A motor's pinion shaft needs a running surface for an oil seal, but just behind the teeth it is too thin to be one. Take the front face of the shaft's bearing, a 6204, as datum and count forward. The shaft has a ground seat of 17.02 mm from 0.2 to 8.5 mm, with an R0.5 fillet at its foot where it meets the step to the bearing's seat, 0.3 mm behind the datum; further on it is hollowed out, and the teeth at the end measure 16.6 mm over their tips. The double-lip seal, 22 mm in the bore, sits from 14.1 to 20.1 mm and is pushed on from the toothed end. A gear turns past from 23.5 mm on. The shaft runs at up to 4,000 rpm in gear oil. We make 6,000 motors a year.

At 22 mm and 4,000 rpm the lips rub at 4.6 m/s, so the surface has to be hard and ground. The sleeve is turned from 100Cr6 bar, hardened, and ground inside and out.

Its bore is 17 mm, which passes over the teeth and grips the seat with 0.02 mm of interference. Only the rear 8 mm is held. The rest stands free over the hollow, and a wall of 2.5 mm keeps it stiff there.

It is 23 mm long: it starts against the bearing, carries both lips well behind its front edge, and ends 0.5 mm before the gear. A 0.5 mm chamfer in the rear of the bore clears the shaft's fillet. The sleeve doesn't sit flat on the bearing, though: the inner ring of a 6204 is rounded by at least 1 mm at its 20 mm bore, so its flat face starts at 22 mm or beyond, and the sleeve's rear edge rests on the rounding. The 8 mm of grip hold it square, and the shaft's step stops it after 0.3 mm at the most, which leaves both lips on the ground surface.

The front edge is rounded by R1.5. The seal meets 19 mm first and is spread gently to 22, so its lips aren't cut or turned over.

CAD program (build123d, mm):

```python
"""Seal sleeve, with z = 0 at its front edge and z rising toward the bearing.

FRONT_BEARING_Z and SLEEVE_Z are places on the motor's axis, counted rearward from its flange's face.
"""

from build123d import *

SEAL_BORE = 22
FRONT_BEARING_Z = -39
SLEEVE_Z = -62
SLEEVE_R = 1.5  # its round nose leads the seal's lip on
SLEEVE_SEAT_D = 17
SHOULDER_R = 0.5  # the fillet at each end of the front bearing's seat; the chamfers of sleeve and bearing clear it


def half_section(points, radii=None):
    """A half section (r, z) to revolve about z; radii: {corner's number: radius}."""
    with BuildSketch() as section:
        Polygon(*points, align=None)
        for k, radius in (radii or {}).items():
            fillet(section.vertices().sort_by_distance((*points[k], 0))[0], radius)
    return Plane.XZ * section.sketch


length, outer, bore = FRONT_BEARING_Z - SLEEVE_Z, SEAL_BORE / 2, SLEEVE_SEAT_D / 2
with BuildPart() as sleeve:
    revolve(half_section([(bore, 0), (outer, 0), (outer, length), (bore + SHOULDER_R, length), (bore, length - SHOULDER_R)], {1: SLEEVE_R}), Axis.Z)

result = sleeve.part
```
